- Closes the top of a two-blade folding propeller hub and holds the free ends of its blade posts.
- Datum: the rotor axis.
- Below lies the hub: a centre block 24 wide, and two posts, 9.95 across, at 38 either side. All tops are level. Each post has an M4 thread.
- Four M3 screws on a 23 circle, at 45° to the line through the posts, pass through plate and hub into the motor.
- A wave washer, 16 across, presses up around each post with 90 N.
- A blade pulls its post outward with about 1,560 N at 3,600 rpm (estimate); take half of that at the top.
- The hub places the blades. This part need not centre anything.
- 800 a year, for outdoor use.

Because the hub does all the locating, this plate needs only clearance holes, and a laser cuts those and the outline in one go. The holes are 3.4 for the four M3 screws and 4.5 for the two M4.

It is 2.5 mm 7075-T6, black anodised after cutting, as this alloy corrodes readily outdoors when bare. Half a blade's pull is 780 N. The weakest section is 24 wide less an 8 mm hole, so 16 × 2.5 = 40 mm² and about 20 MPa.

The outline is a slot shape, 98 × 24. Its round ends reach 11 mm past the posts' centres, so the 16 mm wave washers bear fully on flat metal. The underside stays plain, as it is both their seat and the face that clamps onto posts and block.

Three 8 mm holes lie on the centre line, one on the axis and two at 16.5 either side. The plate is symmetrical, so it cannot be fitted the wrong way. It weighs 14 g and can sit 0.2 mm off the axis in its clearance holes, which is about 3 g mm of imbalance, so the propeller is balanced with the plate screwed down.

The part in build123d (millimetres):

```python
"""Hub plate."""

import math
from build123d import *

CLEAR = {2: 2.4, 3: 3.4, 4: 4.5, 5: 5.5}
LUG_ANGLES = (45, 135, 225, 315)
PROP_PCD = 23
HUB_L = 98
HUB_W = 24
HUB_PLATE_T = 2.5
HUB_HOLE_X = 16.5
HUB_HOLE_D = 8
BLADE_PIVOT = 38


def polar(radius, angle):
    return radius * math.cos(math.radians(angle)), radius * math.sin(math.radians(angle))


PROP_HOLES = [polar(PROP_PCD / 2, a) for a in LUG_ANGLES]


def hub_outline():
    with BuildSketch() as outline:
        SlotOverall(HUB_L, HUB_W)
    return outline.sketch


with BuildPart() as plate:
    extrude(hub_outline(), amount=HUB_PLATE_T)
    with Locations((0, 0), (HUB_HOLE_X, 0), (-HUB_HOLE_X, 0)):
        Hole(HUB_HOLE_D / 2)
    with Locations(*PROP_HOLES):
        Hole(CLEAR[3] / 2)
    with Locations((BLADE_PIVOT, 0), (-BLADE_PIVOT, 0)):
        Hole(CLEAR[4] / 2)

result = plate.part
```
